Ten thousand of these rings a year seal a floating 41 mm ball in a DN25 acid valve, one on each side. Measured along the pipe from the ball's centre, each sits in a pocket 35 mm across, with its mouth at 15.5 mm and its floor at 19.5 mm. A 28 x 2 O-ring lies in a groove 1.5 mm deep in that floor and backs the seat up. The passage behind is 25 mm. The ball has a drive slot whose floor is 14.5 mm above the pipe's axis; when the valve is shut the slot runs along the pipe, and the sealing band must not touch it. At 10 bar the ball presses on the downstream seat with about 570 N, and it turns 90 degrees against it with no lubricant but the acid.

Low dry friction and acid together point to PTFE. It does not flow as a melt, so it can't be injection moulded; I turn the ring from sintered tube and part it off.

The slot decides the front face. With the front at 14.7 mm from the ball's centre, the spherical band ends at a radius of 14.3 mm, just short of the slot's 14.5 mm. The bore is 25.6 mm, slightly wider than the passage, so the band is 2 mm wide. Its pressure is 570 / 127 mm² = 4.5 MPa.

The outside is 34.8 mm, which drops into the pocket with 0.1 mm all round. The back stops 0.1 mm off the floor and leaves the O-ring 1.6 mm of its 2 mm, a squeeze of 20 per cent, so the ring keeps the seat against the ball.

The model, in build123d:

```python
"""Seat."""

from build123d import *

BORE = 25  # DN25
BALL_D = 41
SEAT_D, SEAT_BACK, SEAT_FRONT = 34.8, 19.4, 14.7


def half_section(points, plane=Plane.XZ):
    """A polygon to revolve: (r, z) about Z, or (x, r) about X on Plane.XY."""
    with BuildSketch(plane) as section:
        Polygon(*points, align=None)
    return section.sketch


r, bore = SEAT_D / 2, BORE / 2 + 0.3
with BuildPart() as seat:
    revolve(half_section([(bore, SEAT_FRONT), (r - 0.4, SEAT_FRONT), (r, SEAT_FRONT + 0.4), (r, SEAT_BACK - 0.4), (r - 0.4, SEAT_BACK), (bore, SEAT_BACK)]), Axis.Z)
    Sphere(BALL_D / 2, mode=Mode.SUBTRACT)

result = seat.part
```
